Three servo motors sit behind a robot's forearm and drive belts inside it. This piece carries them and closes the belt room (IP65). Datum: the driven shafts' axis on the forearm's rear face.

- M8 threads in the forearm: (-129.6,-143.0) (-63.3,-231.0) (42.6,-216.1) (231.6,-79.5) (267,0) (231.6,79.5) (17.2,229.2) (-94.5,209.5) (-129.7,137.5). Dowel holes, 10 mm: (-108.7,-196.2) (-41.5,235.4).
- Motor centres: (-23.2,-131.8) (160,0) (-22.9,130.0). Each motor must move 2.5 mm inward and 1 mm outward along its radius, to fit and tension its belt.
- Motor: 39 kg, 180 mm square, pilot 114.3 mm, flange 20 mm thick with four 13.5 mm holes on a 200 mm circle.
- Belt pull up to 3.9 kN toward the axis.
- The shafts end 2 mm before the face.
- 300 a year.

A flat piece is enough, so it is routed from 16 mm 6061 plate and needs no pattern. The outline is a band round three circles of 120 mm radius, which covers the belt room.

Each motor's pilot sits in a slot 114.5 mm wide and 3.5 mm longer than that, which guides it along its radius. The fixing threads are M10 instead of M12, because an M10 screw in a 13.5 mm hole leaves just the 3.5 mm of travel. A further M10 thread beside each motor takes a cam screw that pushes it outward. At 25 kN a screw and a friction of 0.15, four screws hold 15 kN against the belt's 3.9.

Each cam has a 24 mm head with a throw of 2 mm. A thread 102 mm from the motor's centre line, square to the flange's side, lets that side give way by only 2 mm, and the motor at (-23.2,-131.8) then moves 2.0 mm inward, not 2.5. So all three cam threads stand 102.75 mm away. The side can then give way by 2.75 mm and be pushed out by 1.25; the full travel needs 2.45 and 0.98 at most.

The motors are turned by 22°. Set square, neighbours would stand 3 mm apart; turned, they have nearly 11.

The M8 heads are sunk 9 mm into the plate. Two reamed holes take the dowels, so the plate goes back to the same place after service.

The plate has no seal of its own, and bare metal joints don't reach IP65. So its joint with the forearm and the motors' flanges are bedded in liquid gasket, and the belts are tensioned before it sets. Even if the wet gasket halves the friction, a motor's four screws hold 7.5 kN. Whoever tensions a belt again later must clean that motor's flange and bed it anew. The M10 threads go right through, so the motors' screws are set with threadlocker, and the cam screws, which still have to turn, with a thread sealant that stays soft.

CAD program (FreeCAD, mm):

```python
"""Motor plate. Its joints with forearm and motors are bedded in liquid gasket, and the screws in its through threads are sealed."""

import math
import FreeCAD as App
import Part
from FreeCAD import Vector

CLEARANCE = {3: 3.4, 4: 4.5, 5: 5.5, 6: 6.6, 8: 9, 10: 11, 12: 13.5, 16: 17.5, 20: 22, 24: 26}
SPOT_FACE = {6: 12, 8: 15, 10: 18, 12: 20, 16: 27, 20: 34, 24: 48}
DOWEL_D = 10
MOTOR_SQUARE = 180
MOTOR_PILOT = 114.3
MOTOR_PCD = 200
BELT_SLACK = 2.5
TAKE_UP = 1
CAM_D = 24
MOTOR_PLATE, LOBE_R, WRIST_MOTOR_TURN = 16, 120, 22
WRIST_MOTORS = {"A4": (133.8, 100), "A5": (160, 0), "A6": (132, -100)}  # radius, for belts of 680, 640 and 584, and angle from +X toward -Y


def polar(radius, angle):
    return radius * math.cos(math.radians(angle)), radius * math.sin(math.radians(angle))


def circle_of(pcd, count, start=0):
    return [polar(pcd / 2, start + 360 * k / count) for k in range(count)]


def hull(circles):
    """The outline of a band drawn round circles (u, v, radius), which are listed counter-clockwise."""
    leaves = [math.atan2(b[1] - a[1], b[0] - a[0]) - math.acos((a[2] - b[2]) / math.dist(a[:2], b[:2])) for a, b in zip(circles, circles[1:] + circles[:1])]
    rim = lambda c, angle: Vector(c[0] + c[2] * math.cos(angle), c[1] + c[2] * math.sin(angle), 0)
    edges = []
    for k, circle in enumerate(circles):
        wrap = (leaves[k] - leaves[k - 1]) % math.tau
        edges.append(Part.Arc(*(rim(circle, leaves[k - 1] + wrap * f) for f in (0, 0.5, 1))).toShape())
        edges.append(Part.LineSegment(rim(circle, leaves[k]), rim(circles[(k + 1) % len(circles)], leaves[k])).toShape())
    return Part.Face(Part.Wire(edges))


def drilled(z, points, d, depth):
    return [Part.makeCylinder(d / 2, depth, Vector(u, v, z - depth)) for u, v in points]


def screw_seats(z, points, size, grip, sunk):
    """Clearance holes below the height z, and spot faces or counterbores down to it."""
    return drilled(z + sunk, points, SPOT_FACE[size], sunk) + drilled(z, points, CLEARANCE[size], grip + 1)


def motor_screws(at=(0, 0), turn=0):
    return [(at[0] + u, at[1] + v) for u, v in circle_of(MOTOR_PCD, 4, 45 + turn)]


LOBES = [(*polar(radius, -angle), LOBE_R) for radius, angle in WRIST_MOTORS.values()]
PLATE_SCREWS = [(u + du, v + dv) for (u, v, _), angles in zip(LOBES, ((-174, -112, -52), (-48, 0, 48), (68, 132, 176))) for du, dv in (polar(LOBE_R - 13, k) for k in angles)]
PLATE_DOWELS = [(u + du, v + dv) for (u, v, _), (du, dv) in ((LOBES[0], polar(LOBE_R - 13, -143)), (LOBES[2], polar(LOBE_R - 13, 100)))]


def pilot_slots():
    """The end circles of the slots that guide the wrist motors."""
    return [[(*polar(radius + shift, -angle), MOTOR_PILOT / 2 + 0.1) for shift in (-BELT_SLACK, TAKE_UP)] for radius, angle in WRIST_MOTORS.values()]


def cam_places():
    """A cam screw bears on the inner side of each wrist motor's flange"""
    reach = (MOTOR_SQUARE + CAM_D + BELT_SLACK - TAKE_UP) / 2  # the middle of the cam's throw lies at the middle of the motor's travel
    places = []
    for (u, v, _), (side, along) in zip(LOBES, ((90, 20), (180, 50), (270, 20))):
        motor = App.Placement(Vector(u, v, MOTOR_PLATE), App.Rotation(Vector(0, 0, 1), side - WRIST_MOTOR_TURN))
        places.append(motor.multVec(Vector(reach, along, 0)))
    return places


def motor_plate_features():
    threads = [at for radius, angle in WRIST_MOTORS.values() for at in motor_screws(polar(radius + (TAKE_UP - BELT_SLACK) / 2, -angle), -WRIST_MOTOR_TURN)]
    threads += [(cam.x, cam.y) for cam in cam_places()]
    return [
        *screw_seats(MOTOR_PLATE - 9, PLATE_SCREWS, 8, MOTOR_PLATE - 9, 9),
        *drilled(MOTOR_PLATE, PLATE_DOWELS, DOWEL_D, MOTOR_PLATE + 1),
        *drilled(MOTOR_PLATE, threads, 10, MOTOR_PLATE + 4),
    ]


plate = hull(LOBES).extrude(Vector(0, 0, MOTOR_PLATE))
slots = [hull(slot).extrude(Vector(0, 0, MOTOR_PLATE)) for slot in pilot_slots()]
plate = plate.cut(slots + motor_plate_features())

result = plate.removeSplitter()
Part.show(result)
```
